The truck's servo link ends in a snap-on socket for a 4.3 mm ball. We need the part that puts this ball on the carburettor's slide.

The slide ends in a round stem, 6.92 mm thick. It is a tube of aluminium 7075-T6, bored 4.7 mm and opening to 5.2 mm at its end, and the low-speed needle must still turn inside it. The last 7 mm of it are free; a rubber boot begins behind that. The ball's middle belongs 10.6 mm from the stem's axis, square to it. The user must be able to turn the part on the stem to suit his linkage and fix it again with a hexagon key.

A return spring of 0.55 mm wire hooks on just below the ball. The servo can push 30 N at the ball, along the stem. The part is out in the open, in dust, water and fuel. 20,000 a year.

The thin neck under the ball decides the material. At 2.2 mm thick and 3.8 mm from the ball's middle it sees 30 × 3.8 ÷ 1.05 = 109 MPa, which free-cutting steel 11SMnPb30 bears. Chrome keeps rust off and makes the ball smooth.

The whole outline is turned about the ball's own axis: ball, neck, a 10.8 mm round body and a 4.8 mm tail. Two flats then bring the body to 6.8 mm wide, inside the 7 mm of free stem, and a 7 mm hole is reamed across for the stem.

The neck is straight for about 2 mm, room for the spring's wire, and the ball keeps the hook from slipping off. The tail, opposite the ball, gives an M3 set screw 3.5 mm of thread. Loosened, the collar turns to any angle. The screw bears on a tube with about 1 mm of wall, so it is tightened only 0.15 N·m beyond the torque that turns it freely. It then presses with 0.15 ÷ (0.2 × 0.003) = 250 N, and friction on both sides of the stem holds 2 × 0.15 × 250 = 75 N against the servo's 30 N. Pinched as a ring 6.8 mm long, the wall sees about 0.318 × 250 × 2.96 ÷ 1.13 = 208 MPa, where 7075-T6 bears about 500. Several times that torque would squeeze the stem onto the needle.

The part in FreeCAD (millimetres):

```python
"""Ball collar."""

from math import sqrt
import FreeCAD as App
import Part
from FreeCAD import Vector

SLIDE_STEM_D = 7
COLLAR_D = 10.8
COLLAR_W = 6.8
BALL_D = 4.3
BALL_REACH = 10.6
BALL_NECK = (2.2, 6.8)
COLLAR_END = (4.8, -7)


def on_ball(d, chord, centre=0, side=1):
    """The point of a turned outline where a ball of diameter d is chord across."""
    return Vector(chord / 2, 0, centre + side * sqrt(d * d - chord * chord) / 2)


ball_top = on_ball(BALL_D, 1.8, BALL_REACH)
ball_bottom = on_ball(BALL_D, BALL_NECK[0], BALL_REACH, -1)
collar_top = on_ball(COLLAR_D, 5)
collar_bottom = on_ball(COLLAR_D, COLLAR_END[0], 0, -1)

# A turned ball with two flats and a cross bore.
outline = Part.Wire(
    [
        Part.LineSegment(Vector(0, 0, ball_top.z), ball_top).toShape(),
        Part.Arc(ball_top, Vector(BALL_D / 2, 0, BALL_REACH), ball_bottom).toShape(),
    ]
    + Part.makePolygon(
        [ball_bottom, Vector(BALL_NECK[0] / 2, 0, BALL_NECK[1]), collar_top]
    ).Edges
    + [Part.Arc(collar_top, Vector(COLLAR_D / 2, 0, 0), collar_bottom).toShape()]
    + Part.makePolygon(
        [
            collar_bottom,
            Vector(COLLAR_END[0] / 2, 0, COLLAR_END[1]),
            Vector(0, 0, COLLAR_END[1]),
            Vector(0, 0, ball_top.z),
        ]
    ).Edges
)
eye = Part.Face(outline).revolve(Vector(0, 0, 0), Vector(0, 0, 1), 360)
eye = eye.common(Part.makeBox(COLLAR_W, 40, 40, Vector(-COLLAR_W / 2, -20, -20)))
eye = eye.cut(
    Part.makeCylinder(
        SLIDE_STEM_D / 2, 2 * COLLAR_W, Vector(-COLLAR_W, 0, 0), Vector(1, 0, 0)
    )
)

# The set screw's M3 hole, from the tail's end into the 7 mm bore for the stem.
stem_bore = Part.makeCylinder(3 / 2, -COLLAR_END[1], Vector(0, 0, COLLAR_END[1]))

result = eye.cut(stem_bore)
Part.show(result)
```
